In a filament winder's moving head, each level has two level arms that carry a fibre guide motor, a resin drum and bath, and thread eyelets. Distances run back from the arm's front end: it is held sideways against two uprights, one at 0 to 75 mm, the other at 430 to 470 mm. The motor's deck lies on top from 0 to 420 mm, the drum's bearings at 565 mm, a scraper near 685 mm and the eyelets' bracket up to 790 mm. All need setting along the arm, and the bath hangs from below. Drum and full bath load each arm with 60 N; the head accelerates at 5 m/s². Resin drips on it. The year's need is 120 arms.

Several things must slide along the arm and be clamped on top, below and at the side, so a slotted profile saves almost all machining. The arm is a 40 × 80 mm profile in 6063-T6 with 8 mm slots, sawn to 795 mm. It has no drilled holes; slot nuts take every fitting. Aluminium also keeps the accelerated mass down and does not rust under resin and cleaning. Resin that drips into an open top slot sets round the nuts, though, and the fittings can no longer be moved. Plastic cover strips for slot 8 therefore close its free lengths: they are cut to fit between the fittings and pressed in before the bath is first filled. To move a fitting, the strips beside it are pulled out, and new ones are cut to the new gaps.

The profile stands on edge, 80 mm high, because the drum and bath hang behind the rear upright. Their 60 N acts 565 − 450 = 115 mm behind it, only 7 N m. Standing upright also puts two slots, 40 mm apart, on the side that meets the uprights. Two screws at each crossing then stop the arm from tilting: one crossing alone would hold the 7 N m with a couple of 7 / 0.04 = 175 N.

The part in CadQuery (millimetres):

```python
"""Head arm, drawn along z; y points up in the machine, and either end may be the front."""

import cadquery as cq

BAR = 40
SLOT = 8.2
LIP = 4.3
SLOT_DEEP = 12.2
CORE = 6.8
ARM_Y = (560, 1355)


def slot_section():
    """Outline and hollows of a slotted profile, one cell wide and two deep."""
    h, s = BAR / 2, SLOT / 2
    side = [(h, -s), (h - LIP, -s), (h - LIP, -10), (h - 6.5, -10), (h - SLOT_DEEP, -4.6)]
    side += [(x, -y) for x, y in side[::-1]]
    corner = [(h, h - 2), (h - 0.6, h - 0.6), (h - 2, h)]
    middles, points = [-BAR / 2, BAR / 2], []
    for (c, n), shifts in zip(((1, 0), (0, 1), (-1, 0), (0, -1)), (middles, middles[-1:], middles[::-1], middles[:1])):
        for shift in shifts:
            run = side + corner if shift == shifts[-1] else side
            points += [(x * c - y * n, x * n + y * c + shift) for x, y in run]
    web = [(4.6, -12), (16, -3), (16, 3), (4.6, 12), (-4.6, 12), (-16, 3), (-16, -3), (-4.6, -12)]
    return (
        cq.Workplane("XY")
        .polyline(points).close()
        .polyline(web).close()
        .pushPoints([(0, y) for y in middles])
        .polygon(12, CORE)
    )


# Plastic cover strips close the top slot between its fittings
arm = slot_section().extrude(ARM_Y[1] - ARM_Y[0])

result = arm
```
